- Main plate of a small round classroom robot; everything below hangs from it. 300 a year.
- Datum: plate centre, x to the rear, y to the right.
- Wheels: 65 diameter, inner faces at y ±40, outer at ±67, axle 12.3 below the plate. They go on from the side. Gearboxes end at y ±36.5.
- Screws up to M3: motor mounts (13.5, ±9.6) and (27.5, ±9.6); deck pillars (±50, ±35); battery box (-35, 0) and (-23, 31).
- The battery box lies against the plate's underside. Its cell bay covers x -47.7 to 9.5, y ±16.5, and the battery leads run there in channels that only the plate closes.
- Caster screws, M3, at (±73.5, ±13). Replacement casters may have them 10 to 39 apart across.
- Six 1.7 mm leads rise near (40, -11).
- Students want spare M3 places, mostly near the front rim.
- Load: 7.6 N upward at the middle of one wheel, passed on by its motor mount, which is 21 long.
- Must stay inside a 180 mm circle. Indoors, dry.

The plate is flat with many holes, so it is laser-cut from 3 mm acrylic, which needs no tooling and no paint.

A 160 mm circle covers the tyres' outer corners, 74.5 mm from the centre. Two notches open to the rim, so the wheels slide on from the side. They are 73 long; at the plate's level the tyre spans only about 60, which leaves 6 mm at each end. Their inner edges, 73 apart, lie flush with the gearboxes.

The load bends the plate at a motor mount's two screws: a strip 21 wide less two 3.2 holes, 3 thick, is 21.9 mm³. With 7.6 N at 43.9 mm that gives 15 MPa, against about 70 for acrylic.

Caster screws get slots 3.2 wide, from y 3 to 21.5, so other hole spacings fit. The leads share one 12 mm hole. Six spare holes lie toward the front rim. There are none further in, at (-38.3, 11) and (-0.3, -11) for instance: the battery box lies right under both places, so no nut would go on, and a screw through the first would enter the channel of the battery leads. Outline corners are rounded by 0.5.

The part in CadQuery (millimetres):

```python
"""Lower deck."""

import math
import cadquery as cq

M3_CLEAR = 3.2
DECK_D = 160
DECK_T = 3
NOTCH_L, NOTCH_Y, DECK_CORNER = 73, 36.5, 0.5
SLOT_FROM, SLOT_TO = 3, 21.5
SPARE_HOLES = [(76.2, 27), (76.2, 38.5), (66.5, 30)]  # radius, and angle from the front
WIRE_HOLE_AT, WIRE_HOLE_D = (40, -11), 12
SPACER_X = 50
SPACER_Y = 35
SPACER_PLACES = [(x, y) for x in (-SPACER_X, SPACER_X) for y in (-SPACER_Y, SPACER_Y)]
CASTER_X, CASTER_PCD = 66, 30
POST_X = CASTER_X + CASTER_PCD / 2 * math.cos(math.radians(60))
MOTOR_HOLE_X = 20.5
CLAMP_HOLE_PITCH, CLAMP_HOLE_Y = 14, 9.6
CLAMP_SCREWS = [(MOTOR_HOLE_X + k * CLAMP_HOLE_PITCH / 2, y) for y in (-CLAMP_HOLE_Y, CLAMP_HOLE_Y) for k in (-1, 1)]
HOLDER_X = -19.1
HOLDER_SCREWS = [(-15.9, 0), (-3.9, -31)]


def polar(radius, angle):
    return radius * math.cos(math.radians(angle)), radius * math.sin(math.radians(angle))


def from_front(radius, angle):
    """A pair of places, left and right of the front."""
    return [polar(radius, 180 + side * angle) for side in (1, -1)]


HOLDER_HOLES = [(HOLDER_X + x, -y) for x, y in HOLDER_SCREWS]

notch_x = NOTCH_L / 2
rim_y = math.sqrt((DECK_D / 2) ** 2 - notch_x**2)  # where the notch sides meet the rim

slot = cq.Sketch().rect(M3_CLEAR, SLOT_TO - SLOT_FROM).vertices().fillet(DECK_CORNER)

deck = (
    cq.Workplane("XY")
    .moveTo(notch_x, NOTCH_Y)
    .lineTo(notch_x, rim_y)
    .threePointArc((DECK_D / 2, 0), (notch_x, -rim_y))
    .lineTo(notch_x, -NOTCH_Y)
    .lineTo(-notch_x, -NOTCH_Y)
    .lineTo(-notch_x, -rim_y)
    .threePointArc((-DECK_D / 2, 0), (-notch_x, rim_y))
    .lineTo(-notch_x, NOTCH_Y)
    .close()
    .extrude(DECK_T)
    .edges("|Z")
    .fillet(DECK_CORNER)
)

deck = (
    deck.faces(">Z")
    .workplane(origin=(0, 0, 0))
    .rarray(2 * POST_X, SLOT_FROM + SLOT_TO, 2, 2)
    .placeSketch(slot)
    .cutThruAll()
)

deck = (
    deck.faces(">Z")
    .workplane(origin=(0, 0, 0))
    .pushPoints([*SPACER_PLACES, *CLAMP_SCREWS, *HOLDER_HOLES, *[place for hole in SPARE_HOLES for place in from_front(*hole)]])
    .hole(M3_CLEAR)
    .pushPoints([WIRE_HOLE_AT])
    .hole(WIRE_HOLE_D)
)

result = deck
```
